On a boat trailer the leaf springs run 33 mm inboard of the side rails' centrelines. Each spring end sits in a hanger that has to be removable. This part joins one hanger to the underside of the rail.

Requirements, from the rail's centreline:
- The rail is 38.1 mm wide, with 5 mm corner radii and a flat underside.
- The hanger's flat top is 165 mm long and 54 mm wide, centred 33 mm inboard. Two M10 bolts hold it, 130 mm apart along that line, with their nuts above.
- Each hanger pushes up with 1.55 kN standing, and twice that on bumps.
- The rail must not be drilled here.
- It is often under water, including salt water.
- The same part must serve both rails and both spring ends: four per trailer, 4,000 a year.

Because the rail may not be drilled, a flat plate is welded under it and juts inboard to take the bolts. It is 165 × 76 × 4 mm in S235, laser-cut and galvanised with the frame.

The outer edge stops 2 mm short of the rail's outer face, under its corner radius, which leaves a groove for the weld. The inner edge reaches 26 mm past the bolt line and so backs almost the whole hanger. The two 11 mm holes are centred 14 mm from the rail's inner face, so an M10 nut, 8 mm to its flat, has 6 mm beside it.

The spring's push bends the plate where the rail's flat begins, 19 mm from the bolt line. On a bump that is 3.1 kN × 19 mm = 59 N·m over 165 × 4² / 6 = 440 mm³, or 134 MPa against 235.

CAD program (CadQuery, mm):

```python
"""Hanger plate. Origin at the middle of its underside, 21 mm inboard of the rail's centreline; x runs along the rail, y points outward."""

import cadquery as cq

SIDES = (-1, 1)
THICK = 4
HALF_INCH = 25.4 / 2
CLEAR = {6: 6.6, 8: 9, 10: 11, HALF_INCH: 13.5}  # clearance holes, ISO 273
RAIL_Y = 668
SPRING_Y = 635
HANGER_L = 165
HANGER_BOLTS = 65
length = HANGER_L
w = 2 * (RAIL_Y - SPRING_Y) + 10
t = THICK
holes = [(side * HANGER_BOLTS, -12) for side in SIDES]

plate = (
    cq.Workplane("XY")
    .box(length, w, t, centered=(True, True, False))
    .edges("|Z")
    .fillet(t)
    .faces(">Z")
    .workplane(origin=(0, 0, 0))
    .pushPoints(holes)
    .hole(CLEAR[10])
)

result = plate
```
